Behind the wearer's hips, a frame tube is clamped to a spine. On the front of those clamps we want one plate that does two things: end the clamp screws, and carry the padded belt.

Datum is the tube's centre, at mid-width. The clamps' front face is 52 mm high and 110 mm wide. Eight M5 screws come through it at ±22 and ±44 mm across, ±20.5 mm high, and stand out 7 mm. The belt hangs on five 5.8 mm posts: at ±68 across and 40 below, ±42 and 60 below, and on the centre line 66 below.

The belt carries about 450 N downward, and about 400 N fore and aft when both hips push with their rated 28 Nm. The wearer carries this plate too, so spare the grams. Ten a year.

Nuts would press into the wearer's back, so the plate itself is the nut. It is 8 mm 6061, tapped M5 right through, and the screws' 7 mm fill the thread without coming out in front.

Its outline follows the two hole patterns: 116 mm wide over the clamps, 160 mm at the upper belt posts, then narrowing to the lowest one. Laser cutting gives that shape and its rounded corners at no extra cost; the holes are then drilled and tapped. The posts get 6 mm holes.

The fore-and-aft load acts on average 33 mm below the lower screws. So 400 × 33 = 13 Nm bends a section 125 × 8 mm at that row, about 10 MPa. Strength is plentiful, and the thread sets the thickness. Two windows, 100 × 24 mm between the screw rows and 64 × 18 mm between the belt posts, therefore take out about 75 g.

CAD program (FreeCAD, mm):

```python
"""Belt plate. y is the height above the wearer's soles: the tube's centre is at x = 0, y = 1100. z = 0 lies on the clamps, and z runs forward."""

import FreeCAD as App
import Part
from FreeCAD import Vector
from math import sin, tan

FOOT_W = 110
FRAME_Z = 1100
SADDLE_H = 52
SADDLE_L = 44
SADDLE_BOLT = 20.5
SADDLE_X = FOOT_W / 2 - SADDLE_L / 2
BELT_PLATE_T = 8
BELT_SCREWS = [(-68, 1060), (68, 1060), (-42, 1040), (42, 1040), (0, 1034)]


def outline(*corners):
    """A polygon of (x, y, corner radius)."""
    points, ends = [Vector(c[0], c[1], 0) for c in corners], []
    for k, (p, corner) in enumerate(zip(points, corners)):
        a = (points[k - 1] - p).normalize()
        b = (points[(k + 1) % len(points)] - p).normalize()
        radius, half = corner[2], a.getAngle(b) / 2
        ends.append((p + a * (radius / tan(half)), p + (a + b).normalize() * (radius / sin(half) - radius), p + b * (radius / tan(half))))
    edges = []
    for k, (start, middle, end) in enumerate(ends):
        edges.append(Part.LineSegment(ends[k - 1][2], start).toShape())
        edges.append(Part.Arc(start, middle, end).toShape())
    return Part.Face(Part.Wire(edges))


def slab(sketch, height):
    return sketch.extrude(Vector(0, 0, height))


def window(y, length, width, radius):
    dx, dy = length / 2, width / 2
    return outline((-dx, y - dy, radius), (dx, y - dy, radius), (dx, y + dy, radius), (-dx, y + dy, radius))


def drill(d, depth, x, y):
    return Part.makeCylinder(d / 2, depth, Vector(x, y, 0))


def saddle_bolts(x=0, y=0):
    return [(x + dx, y + dy) for dx in (-SADDLE_L / 4, SADDLE_L / 4) for dy in (-SADDLE_BOLT, SADDLE_BOLT)]


FOOT_BOLTS = saddle_bolts(-SADDLE_X, FRAME_Z) + saddle_bolts(SADDLE_X, FRAME_Z)

top = FRAME_Z + SADDLE_H / 2 + 2
right = [(0, 1018, 60), (52, 1028, 20), (80, 1052, 10), (80, 1074, 8), (58, 1090, 10), (58, top, 4)]
part = slab(outline(*right, *[(-c[0], *c[1:]) for c in reversed(right[1:])]), BELT_PLATE_T)

cuts = [
    slab(window(FRAME_Z, 100, 24, 6), BELT_PLATE_T),
    slab(window(1057, 64, 18, 6), BELT_PLATE_T),
]
cuts += [drill(5, BELT_PLATE_T, x, y) for x, y in FOOT_BOLTS]
cuts += [drill(6, BELT_PLATE_T, x, y) for x, y in BELT_SCREWS]

result = part.cut(cuts)
Part.show(result)
```
